This body of a pneumatic gripper is both cylinder and jaw guide; 4,000 a year are needed (datum: centre of the base, X along jaw travel, Z up). Two steel jaws 12 mm wide, with three 15-degree ribs a side at Z 25.8, 29.1 and 32.4, 17.5 over their 1 mm tips, slide out to X ±37.5, and each may be pulled up with 1,100 N; below them an oval piston, 31.9 x 22.9 with 8.4 corners, 8.4 high and dished 3.5 deep on top, lifts a 7.95 mm rod by 7.68 from Z 3 on air at up to 8 bar. A wedge hook on the rod drives the jaws; its wing tips, 9.5 wide, sink to Z 21.8 between X ±9.9 and ±14.8, and switch cams in the jaws reach down to Z 23 with noses 5.4 wide. It also takes M5 air fittings, a 5 mm bottom cover, a flush top plate 19.8 x 27.4 x 1.2, M8 switches at X ±29.2 with faces at Z 22.5, clamped in brackets that two M3 screws each hold at X ±24.5, Y ±6.5 and Z 9, 4 mm magnetic switches, and an adapter with M5 or, from above, M4 screws on 42 x 27 and two 8 mm sleeves, within 85 x 40 and below Z 40.

The jaws and the piston both slide on this body, so it is milled from 7075-T6 bar and hard anodised. A casting would still need its bore, guides and seats machined.

The jaw channel runs through from end to end, so a broach can finish its grooves, with 0.03 mm of play on each flank before coating. The bore is 32 x 23 mm and polished. Its mouth widens by 0.4 mm a side to take in the piston's seal. A boss under the roof lengthens the rod's bore to 8.2 mm and holds the rod seal.

Below Z 15 the body is only 52 mm long, which leaves room for the M8 switches under the overhangs. The magnetic switches lie in front slots 4.4 mm deep, with 2.1 mm of wall to the bore. Air runs in 1.8 mm drillings from the front ports. Only 0.9 mm is left between the mounting counterbores and the rib grooves, and 0.4 mm between the top plate's screw threads and the top grooves, so both walls are to be tested with 1,100 N on a jaw.

The part in build123d (millimetres):

```python
"""Housing."""

from collections import namedtuple
from math import asin, atan2, cos, hypot, radians, sin, tan
from build123d import *

Thread = namedtuple("Thread", "d pitch depth drilled")
DRILL_POINT = 118
EDGE, THREAD_MOUTH = 0.3, 0.2  # edge breaks and lead-ins
JAW_STROKE = 6
WEDGE_ANGLE = 38  # from the piston axis
WEDGE_RATIO = tan(radians(WEDGE_ANGLE))
PISTON_STROKE = JAW_STROKE / WEDGE_RATIO
LENGTH, WIDTH, HEIGHT = 76, 36, 39
FOOT_LENGTH, OVERHANG_Z = 52, 15
TAPER_LENGTH, BEVEL = 6, 3
FACET_ANGLE, FACET_DROP = 30, 0.3  # narrow facet along the bevel's lower edge
RECESS_LENGTH, RECESS_Z, RECESS_FILLET = 33, 5.2, 0.38
WAIST_X, WAIST_Y = 16, 13.2  # the recess draws in to leave the sleeve seats a wall
BULGE_X, BULGE_Y, RECESS_BLEND = 18.5, 5.5, 5  # and swells round the cover seal's groove
LABEL_LENGTH = 24
LABEL_WIDTH = 9.2
LABEL_X, LABEL_Z, LABEL_GAP, LABEL_DEPTH = 18.7, 29.9, 0.15, 0.3
MOUNT_X, MOUNT_Y, SIDE_MOUNT_Z = 21, 13.5, 18
MOUNT_THREAD = Thread(5, 0.8, 11, 16)
COUNTERBORE_D, SIDE_COUNTERBORE_D, COUNTERBORE_MOUTH = 7.4, 7.3, 0.4  # for ISO 4762 M4 heads
COUNTERBORE_Z, SIDE_COUNTERBORE_DEPTH = 14.5, 16
SLEEVE_D, SLEEVE_DEPTH, SLEEVE_MOUTH = 8, 2.5, 0.1  # H7 seats for 8 mm centring sleeves
SLEEVE_PLACES = [(MOUNT_X, -MOUNT_Y), (-MOUNT_X, MOUNT_Y)]
DUST_COVER_Y, DUST_COVER_Z = 10.7, 23.5
DUST_COVER_THREAD = Thread(2.5, 0.45, 5, 6.5)
JAW_WIDTH, OVER_RIBS = 12, 17.5
RIB_COUNT, RIB_PITCH, RIB_TIP, RIB_FLANK, FIRST_RIB_Z = 3, 3.3, 1, 15, 25.8
RIB_LEVELS = [FIRST_RIB_Z + k * RIB_PITCH for k in range(RIB_COUNT)]
FLANK_PLAY, SIDE_PLAY = 0.03, 0.15  # on all twelve flanks, before anodising; jaws are graded to their housings
CHANNEL_WIDTH, CHANNEL_Z = JAW_WIDTH + 2 * SIDE_PLAY, 23.8
CAM_GROOVE_WIDTH, CAM_GROOVE_Z = 6, 22.4
WING_POCKET, WING_POCKET_X, WING_POCKET_Z = (7, 11, 2.5), 12.6, 21.3  # for the hook's wing tips
BORE = (32, 23, 8.5)  # polished to Ra 0.4
BORE_LEAD, BORE_LEAD_ANGLE = 1.5, 15  # its mouth is wider than the free piston seal
BORE_MOUTH = BORE_LEAD * tan(radians(BORE_LEAD_ANGLE))
PISTON_Z = 3
PISTON_HEIGHT = 8.4
DISH_DEPTH = 3.5
ROOF_GAP = 0.5  # the raised piston stops on the boss, and air gets over its rim
ROOF_Z = PISTON_Z + PISTON_HEIGHT + PISTON_STROKE + ROOF_GAP
BOSS, BOSS_HEIGHT = (20, 12.4, 6), DISH_DEPTH + ROOF_GAP  # under the roof, round the rod seal
ROD_BORE = 8
ROD_SEAL_Z = 17.7
ROD_GROOVE_D = 10.4
ROD_GROOVE_WIDTH = 2
PORT_X, PORT_Z, PURGE_Z = 15.5, 10, 32
PORT_THREAD = Thread(5, 0.8, 5.5, 7.5)  # M5 ports
PURGE_THREAD, PURGE_DEPTH = PORT_THREAD._replace(drilled=7), 10
AIRWAY_D = 1.8
RISER_A, RISER_B = (13.7, -11.2), (-14, -11.6)  # A falls to the cover, B rises to the cross-drilling
CROSS_X, CROSS_Z, CROSS_DEPTH = -13.7, 18.5, 12
PLUG_THREAD = Thread(3, 0.5, 4.2, 5.2)
DIRECT_X, DIRECT_Y = 21.8, 2.5  # M3 hose-free ports in the feet, with land for an O-ring 3 x 1.5
DIRECT_THREAD = PLUG_THREAD._replace(drilled=13)
SLANT_FROM, SLANT_TO = (14.6, -WIDTH / 2, 9.6), (21.3, DIRECT_Y, 12.4)  # from each port to its hose-free port
SLOT_X, SLOT_D, SLOT_MOUTH, SLOT_DEPTH, SLOT_TOP = 2.5, 4.2, 3.2, 4.4, 29.4  # C-slots for 4 mm magnetic switches
SLOT_EDGE = 0.2
SLOT_Y, SLOT_END = -WIDTH / 2 + SLOT_DEPTH - SLOT_D / 2, SLOT_TOP - SLOT_MOUTH / 2
BRACKET_X, BRACKET_Z, BRACKET_SEAT = 24.5, 9, (26, 12, 3.5)
SEAT_X = 4.7  # from the bracket's back to the switch's axis
SENSOR_X = BRACKET_X + SEAT_X
SENSOR_HOLE = 8.1
SENSOR_STOP_Z, SENSOR_WINDOW = 22.5, 7  # the switch stops on the rim of its barrel; its sensing face lies free
BRACKET_SCREW_Y = 6.5
BRACKET_THREAD, CLAMP_THREAD = Thread(3, 0.5, 6.5, 7.3), Thread(3, 0.5, 4, 4.8)
COVER_SCREW_X = 10.7
COVER_SCREW_Y = 15
COVER_THREAD = Thread(3, 0.5, 6.6, 8)
PLATE, PLATE_T, PLATE_GAP = (19.8, 27.4, 3.3), 1.21, 0.3
PLATE_SCREW_X = 6.6
PLATE_SCREW_Y = 10.4
PLATE_THREAD, PLATE_THREAD_MOUTH = Thread(2.5, 0.45, 4.6, 5.4), 0.45  # the mouth clears the screw's head
FRONT = Plane.XZ.offset(WIDTH / 2)
REAR = Plane((0, WIDTH / 2, 0), x_dir=(-1, 0, 0), z_dir=(0, 1, 0))
UPSIDE_DOWN = (180, 0, 0)


def grown(oval, by):
    """An oval that is larger by so much a side."""
    length, width, radius = oval
    return length + 2 * by, width + 2 * by, radius + by


def corners(x, y):
    return [(x, y), (-x, y), (-x, -y), (x, -y)]


def point_length(d):
    return d / 2 / tan(radians(DRILL_POINT / 2))


def stepped_hole(*steps, mouth=0, point=False):
    """A hole down from z = 0: steps of (diameter, depth), a chamfered mouth, a flat floor or a drill point."""
    (first, _), (last, deepest) = steps[0], steps[-1]
    outline, top = [(0, 0)] + [(first / 2 + mouth, 0)] * bool(mouth), mouth
    for d, depth in steps:
        outline += [(d / 2, -top), (d / 2, -depth)]
        top = depth
    with BuildPart() as hole:
        with BuildSketch(Plane.XZ):
            Polygon(*outline, (0, -deepest - point * point_length(last)), align=None)
        revolve(axis=Axis.Z)
    return hole.part


def tapped_hole(thread, mouth=THREAD_MOUTH, point=True):
    return stepped_hole((thread.d, thread.depth), (thread.d - thread.pitch, thread.drilled), mouth=mouth, point=point)


def rib_half(y, play=0):
    """Half a rib's thickness at y from the jaw's middle."""
    return RIB_TIP / 2 + (OVER_RIBS / 2 - y) * tan(radians(RIB_FLANK)) + play / cos(radians(RIB_FLANK))


def guide_outline(bottom, top, side_play=0, flank_play=0):
    """The ribbed section of a jaw or, with play, of the channel, as (y, height above the base)."""
    root, tip = JAW_WIDTH / 2 + side_play, OVER_RIBS / 2 + side_play
    side = [(root, bottom)]
    for z in RIB_LEVELS:
        for y, way in ((root, -1), (tip, -1), (tip, 1), (root, 1)):
            side.append((y, z + way * rib_half(y, flank_play)))
    side.append((root, top))
    return side + [(-y, z) for y, z in reversed(side)]


def facet_normals():
    """Of the facet along the rear bevel, and of its run up the right corner taper."""
    lean = radians(FACET_ANGLE)
    swing = atan2(BEVEL, TAPER_LENGTH) - asin(BEVEL * tan(lean) / hypot(BEVEL, TAPER_LENGTH))
    return [(cos(lean) * sin(a), cos(lean) * cos(a), sin(lean)) for a in (0, swing)]


def housing_plan():
    end = [(LENGTH / 2 - TAPER_LENGTH, -WIDTH / 2), (LENGTH / 2, BEVEL - WIDTH / 2), (LENGTH / 2, WIDTH / 2 - BEVEL), (LENGTH / 2 - TAPER_LENGTH, WIDTH / 2)]
    return end + [(-x, -y) for x, y in end]


def recess_wall(side, gap=0):
    """One wall of the cover's recess or, with a gap, one end of the cover, from front to rear.
    The corner by riser B has no waist, so the cover goes in one way only."""
    half = [(RECESS_LENGTH / 2, WIDTH / 2), (WAIST_X, WAIST_Y), (BULGE_X, BULGE_Y)]
    front = half if side > 0 else half[::2]
    return [(side * (x - gap), y) for x, y in [(x, -y) for x, y in front] + half[::-1]]


def recess_plan(gap=0):
    left, right = recess_wall(-1, gap), recess_wall(1, gap)
    with BuildSketch() as plan:
        with BuildLine():
            for wall in (left, right):
                FilletPolyline(*wall, radius=RECESS_BLEND)
            for end in (0, -1):
                Line(left[end], right[end])
        make_face()
    return plan.sketch


def slant_drilling(side):
    """Axis and depth of the drilling from a port to its hose-free port."""
    mouth, end = (Vector(side * x, y, z) for x, y, z in (SLANT_FROM, SLANT_TO))
    return Axis(mouth, end - mouth), (end - mouth).length


with BuildPart() as housing:
    # Body with tapered corners and bevelled top
    with BuildSketch():
        Polygon(*housing_plan(), align=None)
    extrude(amount=HEIGHT)
    for side in (1, -1):
        split(bisect_by=Plane((0, side * WIDTH / 2, HEIGHT - BEVEL), z_dir=(0, side, 1)), keep=Keep.BOTTOM)
    for sx, sy in corners(1, 1):
        start = (sx * (LENGTH / 2 - TAPER_LENGTH), sy * WIDTH / 2, HEIGHT - BEVEL - FACET_DROP)
        for nx, ny, nz in facet_normals():
            split(bisect_by=Plane(start, z_dir=(sx * nx, sy * ny, nz)), keep=Keep.BOTTOM)
    with BuildSketch():
        with GridLocations((LENGTH + FOOT_LENGTH) / 2, 0, 2, 1):
            Rectangle((LENGTH - FOOT_LENGTH) / 2, WIDTH)
    extrude(amount=OVERHANG_Z, mode=Mode.SUBTRACT)
    with BuildSketch():
        add(recess_plan())
    extrude(amount=RECESS_Z, dir=(0, 0, 1), mode=Mode.SUBTRACT)
    fillet(housing.edges().filter_by_position(Axis.Z, RECESS_Z - EDGE, RECESS_Z + EDGE).filter_by(Axis.X, reverse=True), RECESS_FILLET)
    # Broken edges; those of the base beside the sleeve seats keep their land
    steps = housing.edges().filter_by_position(Axis.Z, EDGE, OVERHANG_Z + EDGE).filter_by(
        lambda edge: abs(edge.center().Y) > WIDTH / 2 - EDGE and abs(edge.center().X) > MOUNT_X)
    chamfer(steps + housing.edges().group_by(Axis.Z)[0].filter_by(Axis.X, reverse=True), EDGE)

    # Jaw channel and the top plate's seat
    with BuildSketch(Plane.YZ):
        Polygon(*guide_outline(CHANNEL_Z, HEIGHT, SIDE_PLAY, FLANK_PLAY), align=None)
        with Locations((0, HEIGHT - EDGE / 2)):
            Trapezoid(CHANNEL_WIDTH + 2 * EDGE, EDGE, 45, rotation=180)
    extrude(amount=LENGTH / 2, both=True, mode=Mode.SUBTRACT)
    with BuildSketch(Plane.XY.offset(CAM_GROOVE_Z)):
        with GridLocations(LENGTH / 2 + WING_POCKET_X, 0, 2, 1):
            Rectangle(LENGTH / 2 - WING_POCKET_X, CAM_GROOVE_WIDTH)
    extrude(amount=CHANNEL_Z - CAM_GROOVE_Z, mode=Mode.SUBTRACT)
    with BuildSketch(Plane.XY.offset(WING_POCKET_Z)):
        with GridLocations(2 * WING_POCKET_X, 0, 2, 1):
            RectangleRounded(*WING_POCKET)
    extrude(amount=CHANNEL_Z - WING_POCKET_Z, mode=Mode.SUBTRACT)
    with BuildSketch(Plane.XY.offset(HEIGHT)):
        RectangleRounded(*grown(PLATE, PLATE_GAP))
    extrude(amount=-PLATE_T, mode=Mode.SUBTRACT)
    with Locations((0, 0, HEIGHT - PLATE_T)), Locations(*corners(PLATE_SCREW_X, PLATE_SCREW_Y)):
        add(tapped_hole(PLATE_THREAD, mouth=PLATE_THREAD_MOUTH), mode=Mode.SUBTRACT)

    # Cylinder with its lead-in, boss, rod bore and seal groove
    with BuildSketch(Plane.XY.offset(RECESS_Z)):
        RectangleRounded(*BORE)
    extrude(amount=ROOF_Z - RECESS_Z, mode=Mode.SUBTRACT)
    seal_face = housing.faces().filter_by(Plane.XY).filter_by_position(Axis.Z, RECESS_Z - EDGE, RECESS_Z + EDGE)[0]
    chamfer(seal_face.inner_wires()[0].edges(), BORE_MOUTH, BORE_LEAD, reference=seal_face)
    with BuildSketch(Plane.XY.offset(ROOF_Z)):
        RectangleRounded(*BOSS)
    extrude(amount=-BOSS_HEIGHT)
    with Locations((0, 0, CHANNEL_Z)):
        add(stepped_hole((ROD_BORE, CHANNEL_Z - RECESS_Z), mouth=EDGE), mode=Mode.SUBTRACT)
    with Locations((0, 0, ROOF_Z - BOSS_HEIGHT)):
        add(stepped_hole((ROD_BORE, BOSS_HEIGHT), mouth=EDGE), rotation=UPSIDE_DOWN, mode=Mode.SUBTRACT)
    with Locations((0, 0, ROD_SEAL_Z)):
        Cylinder(ROD_GROOVE_D / 2, ROD_GROOVE_WIDTH, mode=Mode.SUBTRACT)
    with Locations((0, 0, RECESS_Z)), Locations(*corners(COVER_SCREW_X, COVER_SCREW_Y)):
        add(tapped_hole(COVER_THREAD), rotation=UPSIDE_DOWN, mode=Mode.SUBTRACT)

    # Mounting from below, from above and from the side
    with Locations(*corners(MOUNT_X, MOUNT_Y)):
        add(tapped_hole(MOUNT_THREAD), rotation=UPSIDE_DOWN, mode=Mode.SUBTRACT)
        with Locations((0, 0, HEIGHT)):
            add(stepped_hole((COUNTERBORE_D, HEIGHT - COUNTERBORE_Z), mouth=COUNTERBORE_MOUTH), mode=Mode.SUBTRACT)
    sleeve_seat = stepped_hole((SLEEVE_D, SLEEVE_DEPTH), mouth=SLEEVE_MOUTH)
    with Locations(*SLEEVE_PLACES):
        add(sleeve_seat, rotation=UPSIDE_DOWN, mode=Mode.SUBTRACT)
    side_mounts = [(side * MOUNT_X, SIDE_MOUNT_Z) for side in (1, -1)]
    with Locations(FRONT), Locations(*side_mounts):
        add(stepped_hole((SIDE_COUNTERBORE_D, SIDE_COUNTERBORE_DEPTH), (MOUNT_THREAD.d, WIDTH), mouth=COUNTERBORE_MOUTH), mode=Mode.SUBTRACT)
    with Locations(REAR), Locations(*side_mounts):
        add(sleeve_seat, mode=Mode.SUBTRACT)

    # Ports and airways
    with Locations(FRONT):
        with Locations((PORT_X, PORT_Z), (-PORT_X, PORT_Z)):
            add(tapped_hole(PORT_THREAD), mode=Mode.SUBTRACT)
        for place, thread, depth in (((0, PURGE_Z), PURGE_THREAD, PURGE_DEPTH), ((CROSS_X, CROSS_Z), PLUG_THREAD, CROSS_DEPTH)):
            with Locations(place):
                add(tapped_hole(thread), mode=Mode.SUBTRACT)
                add(stepped_hole((AIRWAY_D, depth), point=True), mode=Mode.SUBTRACT)
    for side, riser, top in ((1, RISER_A, PORT_Z), (-1, RISER_B, CROSS_Z)):
        with Locations((*riser, RECESS_Z)):
            add(stepped_hole((AIRWAY_D, top - RECESS_Z), point=True), rotation=UPSIDE_DOWN, mode=Mode.SUBTRACT)
        with Locations((side * DIRECT_X, DIRECT_Y)):
            add(tapped_hole(DIRECT_THREAD), rotation=UPSIDE_DOWN, mode=Mode.SUBTRACT)
        slant, depth = slant_drilling(side)
        with Locations(Plane(slant.position, z_dir=-slant.direction)):
            add(stepped_hole((AIRWAY_D, depth), point=True), mode=Mode.SUBTRACT)

    # Switch slots and label recess
    with Locations((SLOT_X, SLOT_Y), (-SLOT_X, SLOT_Y)):
        add(stepped_hole((SLOT_D, SLOT_END), point=True), rotation=UPSIDE_DOWN, mode=Mode.SUBTRACT)
    with BuildSketch(FRONT):
        with GridLocations(2 * SLOT_X, 0, 2, 1):
            SlotOverall(2 * SLOT_TOP, SLOT_MOUTH, rotation=90)
    extrude(amount=SLOT_D / 2 - SLOT_DEPTH, mode=Mode.SUBTRACT)
    with BuildSketch(FRONT):
        with GridLocations(2 * SLOT_X, 0, 2, 1):
            SlotOverall(2 * (SLOT_TOP + SLOT_EDGE), SLOT_MOUTH + 2 * SLOT_EDGE, rotation=90)
    extrude(amount=-2 * SLOT_EDGE, taper=45, mode=Mode.SUBTRACT)
    with BuildSketch(FRONT):
        with Locations((LABEL_X, LABEL_Z)):
            SlotOverall(LABEL_LENGTH + 2 * LABEL_GAP, LABEL_WIDTH + 2 * LABEL_GAP)
    extrude(amount=-LABEL_DEPTH, mode=Mode.SUBTRACT)

    # Ends: bracket seats, switch holes and threads for a dust cover
    for side in (1, -1):
        middle = Plane((0, 0, 0), x_dir=(0, side, 0), z_dir=(side, 0, 0))
        with BuildSketch(middle.offset(BRACKET_X)):
            with Locations((0, BRACKET_Z)):
                RectangleRounded(*BRACKET_SEAT)
        extrude(amount=FOOT_LENGTH / 2 - BRACKET_X, mode=Mode.SUBTRACT)
        for y, thread in ((BRACKET_SCREW_Y, BRACKET_THREAD), (-BRACKET_SCREW_Y, CLAMP_THREAD)):
            with Locations(middle.offset(BRACKET_X)), Locations((side * y, BRACKET_Z)):
                add(tapped_hole(thread, point=False), mode=Mode.SUBTRACT)
        with Locations(middle.offset(LENGTH / 2)), Locations((DUST_COVER_Y, DUST_COVER_Z), (-DUST_COVER_Y, DUST_COVER_Z)):
            add(tapped_hole(DUST_COVER_THREAD), mode=Mode.SUBTRACT)
        with Locations((side * SENSOR_X, 0)):
            add(stepped_hole((SENSOR_HOLE, SENSOR_STOP_Z), (SENSOR_WINDOW, CHANNEL_Z)), rotation=UPSIDE_DOWN, mode=Mode.SUBTRACT)

result = housing.part
```
